480 small rollers a year are needed to hold up the returning run of a crawler's rubber track. They work in pairs on a fixed axle, 43 mm above the roof of the track frame, and the track's plain inner face passes 79 mm above that roof at up to 1.5 m/s. Measured from the track's middle, guide horns fill the space from 13 to 33 mm, and the roller's bearing, a sealed 6203 of 17 × 40 × 12 mm with a 1.75 mm bore circlip, is centred at 56 mm. Shields 46 mm across stand 12 mm to either side of the bearing's middle. Each roller carries about 30 N, in mud and grit.

The load is tiny; grit and running true matter more. I turn the roller from C45 bar and blacken it.

The axle's height and the track's leave a radius of 36 mm, so the tread is 72 mm across, and 7 mm stays free above the roof. The width is 22 mm. That keeps 12 mm from the horns and 1 mm from each shield, a gap narrow enough to hold most mud off the bearing. The tread's edges have 2 mm chamfers, so they don't cut the rubber.

The bearing sits centrally in a 39.98 mm bore, tight, because the outer ring turns. On one side it meets a shoulder with a 34 mm opening; on the other a circlip groove 42.5 mm across holds it. Bore and tread are turned in one chucking, so they share an axis.

CAD program (build123d, mm):

```python
"""Carrier roller. The origin is the bearing's middle; z runs along the axle, away from the track's middle, and the circlip's side faces that way."""

from build123d import *

UP = (Align.CENTER, Align.CENTER, Align.MIN)
LEAD_IN = 1  # the chamfer at the bore's mouth is half of this
BORE_GRIP = 0.02
CARRIER_D = 72
CARRIER_W = 22
CARRIER_SHOULDER = 34
SMALL_OD = 40
SMALL_W = 12
SMALL_GROOVE_D = 42.5
SMALL_GROOVE_W = 1.85


def both_ends(half):
    """A profile (r, z) that is the same at both ends, from its upper half."""
    return [*((r, -z, *rest) for r, z, *rest in reversed(half)), *half]


def outline(points, plane=Plane.XZ):
    """A sketch through corners (u, v), or (u, v, radius) where they are rounded."""
    corners = [p[:2] for p in points]
    if sum(a[0] * b[1] - a[1] * b[0] for a, b in zip(corners, corners[1:] + corners[:1])) < 0:
        corners.reverse()
    with BuildSketch(plane) as sketch:
        Polygon(*corners, align=None)
        for u, v, radius in (p for p in points if len(p) == 3):
            fillet(sketch.vertices().sort_by_distance((u, v, 0))[0], radius)
    return sketch.sketch


def carrier_outside():
    return both_ends([(CARRIER_D / 2, CARRIER_W / 2 - 2), (CARRIER_D / 2 - 2, CARRIER_W / 2)])


def carrier_bore():
    r, end = (SMALL_OD - BORE_GRIP) / 2, CARRIER_W / 2
    return [(r + LEAD_IN / 2, end), (r, end - LEAD_IN / 2), (r, -SMALL_W / 2), (CARRIER_SHOULDER / 2, -SMALL_W / 2), (CARRIER_SHOULDER / 2, -end)]


with BuildPart() as roller:
    revolve(outline(carrier_outside() + carrier_bore()), Axis.Z)
    with Locations((0, 0, SMALL_W / 2)):
        Cylinder(SMALL_GROOVE_D / 2, SMALL_GROOVE_W, align=UP, mode=Mode.SUBTRACT)

result = roller.part
```
